A frame with screen and sensors stands over a driverless truck on two 50 mm tubes, one along each side of the chassis. The foot joins a tube, which runs upright along its middle, to the chassis side. From the foot's centre, that side offers M10 threads at 38 mm fore and aft and 130 mm up and down, and two 8 mm dowels 38 mm to the rear, 90 mm up and down. The frame is brought on from the front and should hang by itself while it is screwed down. Up to three thin leads enter the tube 95 mm below the centre. Somebody may push with 500 N at the screen, 1,143 mm above; 400 feet a year.

Each foot takes half the push, 250 x 1.143 = 286 N·m. With the screws 135 mm from the centre that is 286 / (4 x 0.135) = 530 N each, which is little for M10. The plate can be simple: 10 mm S355, 106 x 330 mm, cut by laser and welded along the tube.

The width follows from the screws. Their 16 mm heads stay 5 mm clear of the tube, and 15 mm of plate remain outside their centres.

For hanging, each dowel gets a hooked slot 8.4 mm wide. It opens at the rear edge, runs forward 12 mm below the dowel's final place and then turns up. The fitter brings the frame on 12 mm high, pushes it back and lets it drop, and both hands are free for the screws.

A 24 mm hole with a grommet lets the leads through into the tube.

The model, in OpenSCAD:

```openscad
// Post foot.

$fn = 96;

CLEAR_10 = 11;  // ISO 273 medium
DOWEL_SLOT = 8.4;
POST_LOW = 320;
FOOT_T = 10;
FOOT_W = 106;
FOOT_TOP = 650;
FOOT_BOLTS = [[-38, -130], [38, -130], [-38, 130], [38, 130]];
FOOT_CABLE_Z = 390;
FOOT_Z = (POST_LOW + FOOT_TOP) / 2;
FOOT_DOWELS = [[38, -90], [38, 90]];
FOOT_DROP = 12;
CABLE_PORT = 24;

module centred(w, h, r) {
    offset(r = r) square([w - 2 * r, h - 2 * r], center = true);
}

module slot(d, from, to) {
    hull() {
        translate(from) circle(d = d);
        translate(to) circle(d = d);
    }
}

// A slot that ends round a dowel, and runs out of its plate along +x.
module dowel_slot(dowel) {
    slot(DOWEL_SLOT, dowel, dowel + [150, 0]);
}

module post_foot() {
    linear_extrude(FOOT_T, center = true)
        difference() {
            centred(FOOT_W, FOOT_TOP - POST_LOW, 8);
            for (p = FOOT_BOLTS)
                translate(p) circle(d = CLEAR_10);
            translate([0, FOOT_CABLE_Z - FOOT_Z]) circle(d = CABLE_PORT);
            for (p = FOOT_DOWELS) {  // the portal slides on and drops
                dowel_slot(p - [0, FOOT_DROP]);
                slot(DOWEL_SLOT, p - [0, FOOT_DROP], p);
            }
        }
}

post_foot();
```
